Close the front of a rover's open body and give it a flat face for the club's name, readable by people standing in front. It is held at two corner posts whose outer faces are 464 mm apart, by M5 bolts from the sides: a lower pair, which is the datum, and a pair 127 mm above. Other M5 bolt heads stand on the same faces, 25 and 51 mm above each pair. An air pump inside reaches 23 mm ahead of the bolts, 144 mm up. The chassis lies 33 mm below the datum, and the body moves a little on rubber mounts. The part may stand up to 250 mm ahead of the bolts; it is the first thing to touch a wall, at 0.18 m/s with 47 kg behind it. Two a year, for dry weather.

One folded sheet does all of this. A bump carries only 0.5 × 47 × 0.18² = 0.8 J, so 2 mm of 5052-H32 is my choice. The alloy bends well, and the folds stiffen it.

- **Face:** 187 mm long, leaning 37° from upright, so that it looks up at a standing reader. It narrows to 270 mm at the lower fold.
- **Return:** a 100° fold takes the sheet back to the foot of the body. Its rear edge ends 9 mm ahead of the posts and 26 mm below the datum, about 6.5 mm higher than the top of the chassis.
- **Tabs:** four tabs fold back along the posts' outer faces. The upper two pass the bolt heads next above them with only 0.85 mm to spare.

The blank is laser-cut. The tabs are bent first and the long fold last. Several bends lie between the upper and lower bolts, so the M5 holes are 6.6 mm to take up the bending error. With a bolt against one side of such a hole, its 8 mm head no longer covers the other side, so each of the four bolts gets an M5 washer 15 mm wide under its head. The washer is 1.2 mm thick, so with the tab it takes 3.2 mm of the bolt's length.

CAD program (FreeCAD, mm):

```python
"""Nose plate. Its face lies on z = 0, x running down from the top edge; the return and four tabs fold up. Lettering is left off."""

from math import cos, radians, sin
import FreeCAD as App
import Part
from FreeCAD import Vector

PITCH = 25.4
TUBE = 25.4
HALF = TUBE / 2
CLEAR = {3: 3.4, 4: 4.5, 5: 5.3, 6: 6.6, 8: 8.4, 10: 10.2, 12: 12.2}  # hole for each bolt
SIDES = (-1, 1)
PIVOT_Z = 138.8
END_X = 18 * PITCH
RAIL_OUT = 219.3
BEAM_TOP = PIVOT_Z + HALF
MOUNT_HIGH = 20
LOW_Z = BEAM_TOP + MOUNT_HIGH + HALF
TOP_Z = LOW_Z + 7 * PITCH
BOX_OUT = RAIL_OUT + HALF
NOSE_T, NOSE_R = 2, 2
NOSE_TOP, NOSE_LEAN, NOSE_FOLD = (-489, 375), 37, 100
NOSE_FACE, NOSE_RETURN, NOSE_WAIST, NOSE_SHOULDER = 187, 136, 135, 210
NOSE_EAR = BOX_OUT - NOSE_R
UPPER_ROOT, LOWER_ROOT = (17, 38), (112, NOSE_RETURN)
UPPER_TAB = [(17, 4), (38, 4), (38, 11), (52, 11), (52, 78), (17, 78)]
LOWER_TAB = [(112, 4), (136, 4), (136, 14), (155, 14), (155, 47), (112, 47)]
TAB_CORNER = 5
X_AXIS, Y_AXIS, Z_AXIS = Vector(1, 0, 0), Vector(0, 1, 0), Vector(0, 0, 1)


def sheet(points, radii=None):
    """A flat polygon of sheet on z = 0; radii gives the radius at each corner that is rounded, by its number."""
    corners = [Vector(x, y, 0) for x, y in points]
    shape = Part.Face(Part.makePolygon(corners + corners[:1])).extrude(Vector(0, 0, NOSE_T))
    for k, radius in (radii or {}).items():
        middle = corners[k] + Vector(0, 0, NOSE_T / 2)
        shape = shape.makeFillet(radius, [e for e in shape.Edges if e.CenterOfMass.distanceToPoint(middle) < 0.001])
    return shape


def bend(t, r, width, angle=90):
    """A bend that leaves the end of a sheet, which lies between z = 0 and t, at x = 0; its width is centred on y = 0."""
    spot = lambda radius, a: Vector(radius * sin(radians(a)), -width / 2, r + t - radius * cos(radians(a)))
    section = Part.Wire([
        Part.Arc(spot(r, 0), spot(r, angle / 2), spot(r, angle)).toShape(),
        Part.LineSegment(spot(r, angle), spot(r + t, angle)).toShape(),
        Part.Arc(spot(r + t, angle), spot(r + t, angle / 2), spot(r + t, 0)).toShape(),
        Part.LineSegment(spot(r + t, 0), spot(r, 0)).toShape(),
    ])
    return Part.Face(section).extrude(Vector(0, width, 0))


NOSE_PLANE = App.Placement(Vector(NOSE_TOP[0], 0, NOSE_TOP[1]), App.Rotation(Y_AXIS, 90 + NOSE_LEAN))
RETURN_PLANE = (App.Placement(Vector(NOSE_FACE, 0, NOSE_R + NOSE_T), App.Rotation(Y_AXIS, -NOSE_FOLD))
                * App.Placement(Vector(0, 0, -NOSE_R - NOSE_T), App.Rotation()))
NOSE_BOLTS = (TOP_Z - 2 * PITCH, LOW_Z)
UPPER_BOLT = NOSE_PLANE.inverse().multVec(Vector(-END_X, 0, NOSE_BOLTS[0]))
LOWER_BOLT = RETURN_PLANE.inverse().multVec(NOSE_PLANE.inverse().multVec(Vector(-END_X, 0, NOSE_BOLTS[1])))
NOSE_FACE_HALF = [(0, NOSE_EAR), (UPPER_ROOT[1], NOSE_EAR), (UPPER_ROOT[1], NOSE_SHOULDER), (NOSE_FACE, NOSE_WAIST)]
NOSE_CORNERS = {0: 5, 7: 5}
NOSE_RETURN_HALF = [(0, NOSE_WAIST), (LOWER_ROOT[0], NOSE_EAR), (NOSE_RETURN, NOSE_EAR)]


def nose_panel(half, radii=None):
    return sheet([*half, *[(x, -y) for x, y in reversed(half)]], radii)


def nose_tab(points, bolt):
    shape = sheet(points, dict.fromkeys((3, 4, 5), TAB_CORNER))
    # wide for its M5 bolt, which gets a 15 mm washer under its head
    return shape.cut(Part.makeCylinder(CLEAR[6] / 2, NOSE_T, Vector(bolt.x, bolt.z, 0)))


pieces = []
for at, half, radii, root, tab, bolt in ((App.Placement(), NOSE_FACE_HALF, NOSE_CORNERS, UPPER_ROOT, UPPER_TAB, UPPER_BOLT),
                                         (RETURN_PLANE, NOSE_RETURN_HALF, None, LOWER_ROOT, LOWER_TAB, LOWER_BOLT)):
    pieces.append(nose_panel(half, radii).transformed(at.toMatrix()))
    for i in SIDES:
        bend_at = at * App.Placement(Vector(sum(root) / 2, i * NOSE_EAR, 0), App.Rotation(Z_AXIS, i * 90))
        pieces.append(bend(NOSE_T, NOSE_R, root[1] - root[0]).transformed(bend_at.toMatrix()))
        tab_at = at * App.Placement(Vector(0, i * (BOX_OUT + NOSE_T / 2) + NOSE_T / 2, 0), App.Rotation(X_AXIS, 90))
        pieces.append(nose_tab(tab, bolt).transformed(tab_at.toMatrix()))
pieces.append(bend(NOSE_T, NOSE_R, 2 * NOSE_WAIST, NOSE_FOLD).translated(Vector(NOSE_FACE, 0, 0)))

result = pieces[0].multiFuse(pieces[1:]).removeSplitter()
Part.show(result)
```
